The front screw of a drone's battery hatch pulls upward on a thin plastic band, 20 mm wide and 1 mm thick, that arches across the opening. The band needs a support beneath it that takes the pull to both sides.

Take the middle of the opening's sill line as the datum. The band's underside is about 77 mm above it at the crown, and comes down to about 100 mm from the centre on each side at sill height. The flange that the band belongs to runs on to 8 mm below the sill.

Seal and air load the screw with about 100 N. Its M4 nut sits under the crown on a base 14 mm across, and nut and screw end reach some 5.5 mm below the band. Leads and small units in the nose are reached through the space under the arch, so keep it open. Dry interior, some damp. 150 a year.

A flat bar across the opening would see 100 N × 200 mm / 4 = 5 N·m. An arch with a tie across its feet sees about a third of that at the crown, 1.8 N·m, and leaves the middle open. That decides the shape.

It is cut on the laser from 3 mm birch plywood and varnished against damp. The outer edge follows the band with a 0.1 mm glue line at the front face. The band rises and widens toward the tail and the laser cuts square, so at the rear face the gap is about 0.3 mm at the crown and 0.6 mm at the sides; thickened epoxy fills it. The arch is about 13.5 mm deep at the sides, just above the tie, and 18 mm at the crown, where a notch 15 mm wide and 6.2 mm deep straddles the nut. Some 11.8 mm is left under the notch: 1,800 N·mm over 3 × 11.8²/6 = 70 mm³ gives 26 MPa. The plain bar, at the same depth, would reach 72 MPa.

The tie is 11 mm deep and runs down to the flange's lower edge. Its inside corners have a 4 mm radius.

The model, in OpenSCAD:

```openscad
// Hatch frame. A tied arch under the front rim's cross band. It straddles the front screw's nut, and takes its pull to both sills.

$fn = 96;

LENGTH = 1830;
BOND = 0.1;  // glue line under a skin
PLATE = 3;
RELIEF = 1.6;
// station, upper edge, lower edge, half width
HULL = [[3, 249, 233, 8], [15, 264, 225, 19], [45, 292, 208, 40], [110, 335, 182, 73], [220, 374, 158, 106], [380, 398, 144, 125], [560, 400, 148, 125],
        [740, 387, 163, 112], [930, 366, 182, 92], [1100, 348, 199, 75], [1255, 335, 211, 62], [1450, 322, 224, 48], [1650, 313, 234, 39], [LENGTH, 309, 239, 35]];
OVAL = [[0, 1], [0.68, 1], [1.26, 0.66], [1.26, -0.66], [0.68, -1], [0, -1]];  // poles of half a section, in half widths and half heights
HULL_WALL = 1.2;
FRONT_HATCH = [103, 269];  // front end of the sill: x, z
FRONT_HATCH_RISE = 10.5;
RIM_GAP = 1.1;
RIM_WALL = 1.0;
RIM_LAP = 8;
BOW_DEPTH = 11;
BOW_CROWN = 7;
FRONT_SCREW_X = 205;
NUT_PLATE = [14, 5];
WINDOW_RADIUS = 4;
ARCH_STEPS = 60;  // along each half of an arch


// Natural spline: the forward sweep gives [carry, bend] up to row i, the backward one the bends from row i on.
function forward(rows, steps, i) =
    i == 0 ? [[0, 0 * rows[0]]] :
    let (done = forward(rows, steps, i - 1),
         a = steps[i - 1], b = steps[i],
         pivot = 2 * (a + b) - a * done[i - 1][0])
    concat(done, [[b / pivot,
                   (6 * ((rows[i + 1] - rows[i]) / b - (rows[i] - rows[i - 1]) / a) - a * done[i - 1][1]) / pivot]]);

function backward(swept, i = 0) =
    i == len(swept) ? [0 * swept[0][1]] :
    let (rest = backward(swept, i + 1))
    concat([swept[i][1] - swept[i][0] * rest[0]], rest);

// Rows at `per` steps between each two given ones, on a natural spline through them.
function fair(rows, per) =
    let (last = len(rows) - 1,
         steps = [for (i = [0 : last - 1]) pow(norm(rows[i + 1] - rows[i]), 0.7)],
         bend = backward(forward(rows, steps, last - 1)))
    concat([for (i = [0 : last - 1], k = [0 : per - 1])
                let (t = k / per, h = steps[i])
                (1 - t) * rows[i] + t * rows[i + 1]
                + h * h / 6 * ((pow(1 - t, 3) - 1 + t) * bend[i] + (pow(t, 3) - t) * bend[i + 1])],
           [rows[last]]);

// The row at x, on a straight line between its neighbours.
function between(rows, x) =
    [x, for (c = [1 : 3]) lookup(x, [for (r = rows) [r[0], r[c]]])];

fine = fair(HULL, 24);

// Close rows of the surface that lies `inset` inside the hull.
function lines(inset) =
    [for (k = [0 : len(fine) - 1])
        let (a = fine[max(k - 1, 0)], b = fine[min(k + 1, len(fine) - 1)],
             d = (b - a) / (b[0] - a[0]),
             slopes = [d[1], -d[2], d[3]],
             lean = sin((atan(slopes[0]) + atan(slopes[1])) / 4 + atan(slopes[2]) / 2),
             shift = [for (s = slopes) inset * min(norm([1, s]) - s * lean, 1.5)])
        fine[k] + [inset * lean, -shift[0], shift[1], -shift[2]]];

function bezier(poles, t) =
    len(poles) == 1 ? poles[0] :
    bezier([for (i = [0 : len(poles) - 2]) (1 - t) * poles[i] + t * poles[i + 1]], t);


// The frame stands square to the sill, under the front screw. Points here are [x, z] of the aircraft.
along = [cos(FRONT_HATCH_RISE), sin(FRONT_HATCH_RISE)];
seat = [FRONT_SCREW_X, between(fine, FRONT_SCREW_X)[1]];
aft = [2, between(fine, FRONT_SCREW_X + 1)[1] - between(fine, FRONT_SCREW_X - 1)[1]];
normal = [-aft[1], aft[0]] / norm(aft);
under_rim = seat - normal * (HULL_WALL + RIM_GAP + RIM_WALL);
front = FRONT_HATCH + along * ((under_rim - FRONT_HATCH) * along - PLATE / 2);

// Where a line along the hull, at uv of its section, meets the plate's front face: distance from the middle, height z.
function meet(rows, uv, z, turns = 6) =
    let (row = between(rows, front[0] + (front[1] - z) * tan(FRONT_HATCH_RISE)),
         p = [uv[0] * row[3], (row[1] + row[2]) / 2 + uv[1] * (row[1] - row[2]) / 2])
    turns == 1 ? p : meet(rows, uv, p[1], turns - 1);

// The upper half of the hull's section, `inset` inside it, that a leaning plate fills.
function hull_arch(inset) =
    let (rows = lines(inset),
         half = [for (k = [0 : ARCH_STEPS])
                    let (p = meet(rows, bezier(OVAL, k / ARCH_STEPS / 2), front[1]))
                    [p[0], (p[1] - front[1]) / cos(FRONT_HATCH_RISE)]])
    concat([for (k = [ARCH_STEPS : -1 : 1]) [-half[k][0], half[k][1]]], half);

module below(z) {
    translate([-300, -600]) square([600, 600 + z]);
}

// What the bow leaves free, above the tie.
module window() {
    offset(r = WINDOW_RADIUS) offset(delta = -WINDOW_RADIUS)
        difference() {
            translate([0, -BOW_CROWN]) polygon(hull_arch(inset + BOW_DEPTH));
            below(BOW_DEPTH - RIM_LAP);
        }
}

// Room for the nut, with a round relief in each sharp inside corner.
module nut_notch(width, height) {
    square([width, height], center = true);
    in = (RELIEF / 2 - 0.05) / sqrt(2);
    for (side = [-1, 1])
        translate([side * (width / 2 - in), -height / 2 + in]) circle(d = RELIEF);
}


inset = HULL_WALL + RIM_GAP + RIM_WALL + BOND;
outline = hull_arch(inset);
crown = max([for (p = outline) p[1]]);

linear_extrude(height = PLATE, center = true)
    difference() {
        polygon(outline);
        below(-RIM_LAP);
        window();
        translate([0, crown]) nut_notch(NUT_PLATE[0] + 1, 2 * NUT_PLATE[1] + 2.4);
    }
```
